- Task: join a gripper's hub to a robot arm and bring in its air. It stays on the robot when the hub comes off.
- Origin at the centre of the hub joint, z toward the robot, sizes in mm.
- Robot: ISO 9409-1-50-4-M6 flange, with two low-head M6 screws at (0, ±25), driven from below before the hub is fitted. Spare holes suit ISO 9409-1-40-4-M6 flanges and, with two screws, 31.5-4-M5.
- Hub: round face, 31 across. Two M5 screws rise at (0, ±5.5), their tips at z = 8.5, each pulling 500 N. They come out at every finger change.
- Air holes in the hub's face: 5 across at x = 7.5 for the fingers, 4 across at x = -7.5 for a suction cup, both open for 4.5. A 5 × 1.8 O-ring lies round each. The hub must fit one way only.
- Each air line takes a fitting with an M5 thread, from the side.
- 1 bar, vacuum to -0.3 bar, wet rooms.
- 200 a year, without tooling.

The air has to turn from a side port down into the hub, which a sintered part can do inside its own wall. So I choose laser-sintered PA12, with the holes and spigots cut to size and a sealing coat.

A disc 61 mm across and 4.7 mm thick covers the 50 mm bolt circle. The neck is only 31 mm across, so the M6 heads have 4.5 mm beside them and a straight driver reaches them from below. The holes at (±25, 0) stay empty: heads there would hang down to z = 10.3, and an air fitting 8 mm across reaches up to z = 12.

Two hollow spigots, 4.85 and 3.85 mm across, stand in the hub's air holes. They locate the hub, and the thicker one won't enter the smaller hole. They also keep the O-rings from being sucked inward under vacuum.

Counterbores from the robot side let headed steel inserts be pressed into a 4 mm floor, so the hub screws pull the heads into their seats. In shear the floor sees 500 N / (π × 8.5 × 4 mm²) = 4.7 MPa. The pressure under the heads counts for more. Each bears on a ring from 7.1 to 8.5 mm across, 17 mm², which would see 29 MPa if it took all 500 N, and PA12 bears only about 15 MPa for good. So each knurl must hold the other 243 N, which is 243 N / (π × 7.1 × 3.4 mm²) = 3.2 MPa in shear. Flat bosses on two sides seat the air fittings.

CAD program (build123d, mm):

```python
"""Adapter. Flange disc and neck in one sintered piece; the port toward +x feeds the fingers, the other the optional cup."""

import math
from build123d import *

boss_d = 31
hub_screw_y = 5.5
passage_x = 7.5
air_d, air_bend = 4, 2.6
adapter_height = 19
disc_d = 61
disc_thickness = 4.7
disc_edge = 0.3
neck_floor = 4
window_y, window_blend, window_opening = 9.5, 1, 7.5
port_x, port_z = 16, 8
port_boss_width, port_boss_edge = 10.5, 0.6
outer_circle = 50           # ISO 9409-1-50-4-M6
middle_circle = 40          # ISO 9409-1-40-4-M6
inner_circle = 31.5         # two holes of ISO 9409-1-31.5-4-M5
m6_hole = 6.2               # 0.2 wider than the screw
m5_hole = 5.3               # 0.3 wider than the screw
counterbore_d = 9.3
spigots = ((passage_x, 5, 3), (-passage_x, air_d, 2.2))
spigot_length, spigot_play, spigot_chamfer = 4, 0.15, 0.3
spigot_root = 1.5
insert_d = 7.1
insert_hole, insert_hole_depth = 6.4, 7  # the knurl goes 0.35 into the wall: melted in at the ports, pressed in cold at the floor
UP = (Align.CENTER, Align.CENTER, Align.MIN)
DOWN = (Align.CENTER, Align.CENTER, Align.MAX)
neck_height = adapter_height - disc_thickness
hub_screws = [(0, hub_screw_y), (0, -hub_screw_y)]
m5_holes = [(0, inner_circle / 2), (0, -inner_circle / 2)]
m6_holes = [(circle / 2 * math.cos(math.radians(a)), circle / 2 * math.sin(math.radians(a)))
            for circle, first in ((outer_circle, 0), (middle_circle, 45)) for a in range(first, 360, 90)]


def air_way(*corners):
    """A round channel along these points, with swept bends."""
    with BuildPart() as way:
        with BuildLine() as path:
            FilletPolyline(*corners, radius=air_bend)
        with BuildSketch(Plane(corners[0], z_dir=Vector(corners[1]) - Vector(corners[0]))):
            Circle(air_d / 2)
        sweep(path=path.line)
    return way.part


def insert_room():
    """The hole of a thread insert, with a lead-in that its rim fills"""
    with BuildPart() as room:
        Cylinder(insert_hole / 2, insert_hole_depth, align=DOWN)
        Cone(insert_hole / 2, insert_d / 2, (insert_d - insert_hole) / 2, align=DOWN)
    return room.part


def window():
    """A window of the neck, from the foot of its back wall."""
    with BuildPart() as cut:
        Box(boss_d, boss_d, neck_height, align=(Align.CENTER, Align.MIN, Align.MIN))
        fillet(cut.edges().filter_by(Axis.X).sort_by_distance((0, 0, 0))[0], window_blend)
        with Locations((0, 0, window_blend)):
            Box(window_opening, 2 * (window_y - hub_screw_y), neck_height - window_blend, align=UP)
    return cut.part


with BuildPart() as adapter:
    with BuildSketch() as neck:
        Circle(boss_d / 2)
        Rectangle(2 * port_x, port_boss_width)
        fillet([v for v in neck.vertices() if abs(v.Y) > 1], port_boss_edge)
    extrude(amount=neck_height)
    # Windows for the heads of screws on the inner circle; each opens into a counterbore
    with PolarLocations(0, 2):
        with Locations((0, window_y, neck_floor)):
            add(window(), mode=Mode.SUBTRACT)
    with Locations((0, 0, neck_height)):
        Cylinder(disc_d / 2, disc_thickness, align=UP)
    fillet(adapter.edges().filter_by(GeomType.CIRCLE).group_by(SortBy.RADIUS)[-1], disc_edge)
    fillet([e for e in adapter.edges().filter_by(GeomType.CIRCLE) if abs(e.radius - boss_d / 2) < 0.01 and abs(e.arc_center.Z - neck_floor) < 0.01], disc_edge)
    with Locations((0, 0, adapter_height)):
        with Locations(m6_holes):
            Hole(m6_hole / 2, disc_thickness)
        with Locations(m5_holes):
            Hole(m5_hole / 2, disc_thickness)
        with Locations(hub_screws):
            CounterBoreHole(insert_hole / 2, counterbore_d / 2, adapter_height - neck_floor)
    # The floors of the counterbores take the inserts of the hub screws
    with Locations([(x, y, neck_floor) for x, y in hub_screws]):
        add(insert_room(), mode=Mode.SUBTRACT)
    # The spigots, which also keep the passage seals from being sucked in
    for x, hole, bore in spigots:
        with Locations((x, 0)):
            Cylinder((hole - spigot_play) / 2, spigot_length, align=DOWN)
    chamfer(adapter.edges().group_by(Axis.Z)[0], spigot_chamfer)
    for x, hole, bore in spigots:
        with Locations((x, 0, spigot_root)):
            Cylinder(bore / 2, spigot_root + spigot_length, align=DOWN, mode=Mode.SUBTRACT)
    # The ports' holes, with the drill's point, and their channels down to the hub
    with PolarLocations(0, 2):
        add(air_way((passage_x, 0, spigot_root), (passage_x, 0, port_z), (port_x, 0, port_z)), mode=Mode.SUBTRACT)
        with Locations(Pos(port_x, 0, port_z) * Rot(0, 90, 0)):
            add(insert_room(), mode=Mode.SUBTRACT)
            with Locations((0, 0, -insert_hole_depth)):
                Cone(0, insert_hole / 2, 0.3 * insert_hole, align=DOWN, mode=Mode.SUBTRACT)

result = adapter.part
```
